- Closes the rear end of a small carrier that rolls round a railway axle, and holds the pivot of its clamp. 25 a year.
- Datum: pivot axis and the plate's inner face; x across, z up.
- Pivot pin: 8 mm, pressed in, with a head of 13 x 2 mm that may not stand into the carrier. The levers' thrust faces begin 8.1 mm from the inner face.
- Two cheeks, 14 mm wide, butt on the inner face at x = ±26. M4 countersunk screws enter them at z = -40. 3 mm dowels, the axles of the carrier's 10 mm wheels, stand out of them by 4.6 mm at z = -60.1.
- Two M4 studs, at x = ±26 and z = -55.5, carry spacers outside and need 7 mm of thread.
- A probe wedge 37 mm wide passes through the middle; its top rises to z = -23.6 when the wedge is lifted and tilted.
- The shaft, 130 to 180 mm, has its centre 125 to 151.4 mm below the pivot.
- Loads: 68 N toward the axle at the pivot, 30 N on the spacers. Wet.

The plate has to straddle the wedge and still tie pivot and cheeks together, so it's a gable on two legs. Milled from 8 mm 6061 and anodised, it needs two set-ups, one for each face.

The window is 38 mm wide, 0.5 mm clear of the wedge on each side. Its top at z = -17 leaves 6.6 mm over the wedge, and its corners have a cutter's radius of 4.5 mm. The legs are 14 mm wide, like the cheeks. Their soles slope at 20 degrees to follow the shaft and clear it by at least 1.3 mm on every size.

The pin's head sinks into a pocket of 13.5 x 2 mm. That leaves 6 mm of reamed seat to hold the pin square. Around the pivot the gable is rounded to 11 mm, so 4.2 mm of metal stays beside the pocket.

The dowel holes are blind, 5 mm deep, and locate the plate. The studs' threads go right through. About 1 mm of metal separates each thread from the dowel hole below it.

CAD program (FreeCAD, mm):

```python
"""Rear plate, drawn flat: the brief's z is y here, and z runs outward from the inner face."""

import math
import FreeCAD as App
import Part
from FreeCAD import Vector

SHAFT_D = 160
PIVOT_RISE = 61  # pivot above the shaft
CENTRE = Vector(0, -SHAFT_D / 2 - PIVOT_RISE, 0)  # the axle's centre line, as (x, z)
LEAD_IN = 0.3
REAM_STOCK, REAM_ROOM = 0.2, 0.6  # a reamed hole is drilled this much smaller and deeper
CLEARANCE = {2: 2.4, 3: 3.4, 4: 4.5}  # ISO 273
SUNK_HEAD = {2: 4.48, 4: 8.96}  # ISO 10642
FRAME_SCREW = 4
PIN_D = 8
PIVOT_HEAD_T = 2
PIVOT_POCKET_D = 13.5
END_T = 8
CHEEK_IN = 19
CHEEK_OUT = 33
CHEEK_MID = (CHEEK_IN + CHEEK_OUT) / 2
SOLE_IN, SOLE_ANGLE = -61.2, 20
SOLE_OUT = SOLE_IN - (CHEEK_OUT - CHEEK_IN) * math.tan(math.radians(SOLE_ANGLE))
LUG_R, LUG_SLOPE = 11, 48
WINDOW_TOP, WINDOW_R, EDGE_BREAK = -17, 4.5, 0.5
REAR_SCREW_Z = -40
WHEEL_D = 10
DOWEL_D = 3
DOWEL_IN = 5
WHEEL_Z = CENTRE.y + math.sqrt(((SHAFT_D + WHEEL_D) / 2) ** 2 - CHEEK_MID**2)
KIT_SPACER_Z = -55.5
UP, DOWN = Vector(0, 0, 1), Vector(0, 0, -1)


def bore(part, d, depth, mouth, way):
    return part.cut(Part.makeCylinder(d / 2, depth, mouth, way))


def countersink(part, d, mouth, way):
    return part.cut(Part.makeCone(d / 2, d / 8, 3 * d / 8, mouth, way))


def seat(part, d, depth, mouth, way):
    """A fitting hole with its lead-in."""
    part = bore(part, d, depth, mouth, way)
    return part.cut(Part.makeCone(d / 2 + LEAD_IN, d / 2, LEAD_IN, mouth, way))


def reamed(part, d, depth, mouth, way):
    """A blind fitting hole, and the drilled room under it."""
    part = seat(part, d, depth, mouth, way)
    return bore(part, d - REAM_STOCK, depth + REAM_ROOM, mouth, way)


def screw_hole(part, size, depth, mouth, way):
    """For an ISO 10642 screw."""
    part = bore(part, CLEARANCE[size], depth, mouth, way)
    return countersink(part, SUNK_HEAD[size], mouth, way)


def end_outline():
    """Two legs under a gable that holds the pivot."""
    slope = math.radians(LUG_SLOPE)
    apex = LUG_R / math.cos(slope)
    eaves = apex - CHEEK_OUT * math.tan(slope)
    right = [
        Vector(CHEEK_IN - WINDOW_R, WINDOW_TOP, 0),
        Vector(CHEEK_IN, WINDOW_TOP - WINDOW_R, 0),
        Vector(CHEEK_IN, SOLE_IN, 0),
        Vector(CHEEK_OUT, SOLE_OUT, 0),
        Vector(CHEEK_OUT, eaves, 0),
        Vector(LUG_R * math.sin(slope), LUG_R * math.cos(slope), 0),
    ]
    left = [Vector(-p.x, p.y, 0) for p in right]
    inset = WINDOW_R * (1 - math.sqrt(0.5))
    corner = Vector(CHEEK_IN - inset, WINDOW_TOP - inset, 0)  # middle of the window's corner arc
    edges = [Part.Arc(right[0], corner, right[1]).toShape()]
    edges += Part.makePolygon(right[1:]).Edges
    edges.append(Part.Arc(right[-1], Vector(0, LUG_R, 0), left[-1]).toShape())
    edges += Part.makePolygon(left[:0:-1]).Edges
    edges.append(Part.Arc(left[1], Vector(-corner.x, corner.y, 0), left[0]).toShape())
    edges.append(Part.LineSegment(left[0], right[0]).toShape())
    return Part.Face(Part.Wire(edges))


def end_plate(screw_z):
    """The inside lies on z = 0."""
    plate = end_outline().extrude(Vector(0, 0, END_T))
    rim = [e for e in plate.Edges if e.CenterOfMass.z > END_T - 0.01]
    plate = plate.makeChamfer(EDGE_BREAK, rim)
    plate = bore(plate, PIVOT_POCKET_D, PIVOT_HEAD_T, Vector(0, 0, 0), UP)
    plate = seat(plate, PIN_D, END_T, Vector(0, 0, PIVOT_HEAD_T), UP)
    for x in (CHEEK_MID, -CHEEK_MID):
        plate = reamed(plate, DOWEL_D, DOWEL_IN, Vector(x, WHEEL_Z, 0), UP)
        plate = screw_hole(plate, FRAME_SCREW, END_T, Vector(x, screw_z, END_T), DOWN)
    return plate


plate = end_plate(REAR_SCREW_Z)
for x in (CHEEK_MID, -CHEEK_MID):
    plate = bore(plate, FRAME_SCREW, END_T, Vector(x, KIT_SPACER_Z, END_T), DOWN)

result = plate.removeSplitter()
Part.show(result)
```
